- Second stage of a small gearbox that swings a toy dog's legs: 4:1 in, 3.6:1 out.
- It turns free on a fixed 2 mm steel pin. Datum: the gearbox's support face under it, z along the pin. The cover is at z 13.65.
- Input: acetal pinion, 9 teeth, module 0.5, shift +0.4, 11.25 mm away, from below the datum to z 4.05.
- Output: acetal gear, 36 teeth, module 0.7, shift −0.4, 16.1 mm away, from z 8.25 to 13.25. When a clutch slips it moves 0.9 mm toward the datum, and must stay in mesh.
- The support face is a boss 4 mm across.
- Load: 0.43 N m on the output gear at the motor's limit, 0.55 N m when the clutch slips; about 60 rpm, greased.
- 200,000 a year.

The ratios fix the teeth: 36 of module 0.5 to meet the 9, and 10 of module 0.7 to drive the 36. Both neighbours are acetal, so I mould this one in PA6; unlike plastics wear each other less than a pair of the same kind.

When the clutch slips, the pinion's teeth carry 0.55/0.0126 = 44 N. With a form factor near 0.3 over the 5 mm mesh, their roots see about 40 MPa. That is much for damp nylon, but it lasts only as long as the slip. A shift of +0.4 thickens these roots; the wheel has −0.4 to match its own partner.

The pinion starts 0.3 mm below the lowest place of the sliding gear, so that gear never leaves it. Between pinion and wheel a 9.2 mm hub carries the torque.

Both sets of teeth and the bore lie in one half of the tool and run true to each other. The other half cores out the web and a ring round the bore, so that the thick middle does not sink. The bore is 2.14 mm, and end play 0.35 mm.

CAD program (build123d, mm):

```python
"""Middle gear. The support face under it, the brief's datum, lies at z = 2.65 here; the way up is the same."""

import math
from build123d import *

DRAFT = 0.8
PINION_TEETH, SHIFT = 10, 0.4
MID_M = 0.5
MID_TEETH = 36
OUT_M = 0.7
CASE_WALL = 1.5
COVER_H = 17.8
PIN_R = 1
PIN_PLAY = 0.07
MID_Z = 2.8
MID_W = 3.6
OUT_Z = 10.9
CLUTCH_LIFT = 0.9
MID_PINION_Z = OUT_Z - CLUTCH_LIFT - 0.3  # the output gear stays in mesh while the clutch ratchets


def polar(r, angle, start=(0, 0)):
    return start[0] + r * math.cos(math.radians(angle)), start[1] + r * math.sin(math.radians(angle))


Z = Vector(0, 0, 1)


def rod(r, z0, z1, at=(0, 0), draft=0.0):
    """A round post or hole along z, of radius r at z0, that widens toward z1 by its draft."""
    plane = Plane((*at, z0), z_dir=(0, 0, math.copysign(1, z1 - z0)))
    return Solid.make_cone(r, r + abs(z1 - z0) * math.tan(math.radians(draft)), abs(z1 - z0), plane) if draft else Solid.make_cylinder(r, abs(z1 - z0), plane)


def turned(points):
    """A body of revolution about z from its half section (r, z)."""
    return Solid.revolve(Face(Wire.make_polygon([(r, 0, z) for r, z in points])), 360, Axis.Z)


def teeth(count, module, shift, z0, z1):
    """A 20 degree involute wheel with one tooth on +x, thinned for moulding."""
    pitch, press = count * module / 2, math.radians(20)
    base, root, tip = pitch * math.cos(press), pitch + module * (shift - 1.25), pitch + module * (shift + (0.9 if shift > 0 else 1))
    involute = lambda a: math.tan(a) - a
    half = lambda r: math.degrees((math.pi / 2 + 2 * shift * math.tan(press) - 0.12) / count + involute(press) - involute(math.acos(min(base / r, 1))))
    start = max(base, root) if base > root + 0.08 else root
    radii, edges = (start, (start + tip) / 2, tip), []
    for k in range(count):
        middle = 360 * k / count
        rise, fall = ([polar(r, middle + way * half(r)) for r in radii] for way in (-1, 1))
        feet = [polar(root, middle - half(start)), polar(root, middle + half(start)), polar(root, middle + 360 / count - half(start))]
        edges += [Edge.make_three_point_arc(*rise), Edge.make_line(rise[2], fall[2]), Edge.make_three_point_arc(*fall[::-1]), Edge.make_line(feet[1], feet[2])]
        if start > root:
            edges += [Edge.make_line(feet[0], rise[0]), Edge.make_line(fall[0], feet[1])]
    return Solid.extrude(Pos(0, 0, z0) * Face(Wire(edges)), Z * (z1 - z0))


with BuildPart() as gear:
    add(teeth(MID_TEETH, MID_M, -SHIFT, MID_Z, MID_Z + MID_W))
    add(rod(4.6, MID_PINION_Z, MID_Z + MID_W, draft=DRAFT))
    add(teeth(PINION_TEETH, OUT_M, SHIFT, MID_PINION_Z, COVER_H - CASE_WALL - 0.2))
    add(turned([(2.2, MID_Z), (6.6, MID_Z), (6.5, MID_Z + 1.6), (3.3, MID_Z + 1.6), (3.25, MID_PINION_Z - 2.2), (2.3, MID_PINION_Z - 2.2)]), mode=Mode.SUBTRACT)
    add(rod(PIN_R + PIN_PLAY, -5, 20), mode=Mode.SUBTRACT)

result = gear.part
```
